With this knob the user of a vacuum oven lets gas in slowly, by screwing a needle valve open over four turns.

Positions are from the back of the 1 mm front sheet, toward the user, with the valve shut.
- Needle shaft: 7.94 mm in diameter, ending at 37. A flat, 3.3 mm from the axis, runs from 26 to 37. The shaft moves 4 mm outward as it opens.
- A fixed threaded sleeve, 18 mm across, surrounds the shaft up to 21. The knob must not touch it.
- The knob must come off from the front for service.
- Torque: about 0.3 N m, with fingers, finely controlled.
- The vacuum valve's knob is 79 mm higher: black, 40 mm across, reaching out to 43. The two must not be confused.
- Room up to 40 °C, some solvent vapour, wiped with alcohol.
- 300 a year, with no money for a mould.

Fine control asks for a large grip, and safety for one that looks different. The grip is 47 mm across, so 0.3 N m takes only 300 / 23.5 = 13 N at the fingers. It is red, and lies between 46 and 62, further out than the black knob's end at 43.

At 300 a year without a mould, the knob is turned from red acetal rod. The colour goes right through and can't wear off, and acetal withstands the alcohol. Ten flutes, 1.5 mm deep, are milled in the rim for the fingers.

A 27 mm hub carries the grip. It begins at 23, which leaves 2 mm to the sleeve when shut and more when open. Its 8 mm bore ends at 37.5, half a millimetre beyond the shaft. An M4 hole at 30 meets the shaft's flat, and has 9.5 mm of thread in the plastic. A 10 mm set screw then ends 0.2 mm below the hub's surface.

The part in CadQuery (millimetres):

```python
"""Vent knob."""

from math import radians, tan
import cadquery as cq

DRILL_POINT = tan(radians(20))  # height over radius of a point of 140 degrees
STEM_D = 8
KNOB_BORE = 37.5
COLLAR_D = 40
SET_SCREW_Z = 30
VENT_KNOB = (47, 46, 62)
KNOB_HUB = (27, 23)
FLUTES, FLUTE_D, FLUTE_DEEP = 10, 12, 1.5


def fluted_grip(d, z0, z1):
    flutes = (
        cq.Workplane("XY", origin=(0, 0, z0))
        .polarArray((d + FLUTE_D) / 2 - FLUTE_DEEP, 90, 360, FLUTES)
        .circle(FLUTE_D / 2)
        .extrude(z1 - z0)
    )
    return (
        cq.Workplane("XY", origin=(0, 0, z0))
        .circle(d / 2)
        .extrude(z1 - z0)
        .faces(">Z")
        .edges()
        .fillet(3)
        .cut(flutes)
    )


def knob_bore():
    """A blind hole that ends in the drill's point."""
    r, drill_r = STEM_D / 2, (STEM_D - 0.2) / 2
    deep = KNOB_BORE + 1
    return (
        cq.Workplane("XZ")
        .polyline([
            (0, 0),
            (r, 0),
            (r, KNOB_BORE),
            (drill_r, KNOB_BORE),
            (drill_r, deep),
            (0, deep + drill_r * DRILL_POINT),
        ])
        .close()
        .revolve(360, (0, 0, 0), (0, 1, 0))
    )


hub = (
    cq.Workplane("XY", origin=(0, 0, KNOB_HUB[1]))
    .circle(KNOB_HUB[0] / 2)
    .extrude(VENT_KNOB[1] - KNOB_HUB[1])
)
set_screw = cq.Workplane("XZ").center(0, SET_SCREW_Z).circle(4 / 2).extrude(-COLLAR_D)

result = fluted_grip(*VENT_KNOB).union(hub).cut(knob_bore()).cut(set_screw)
```
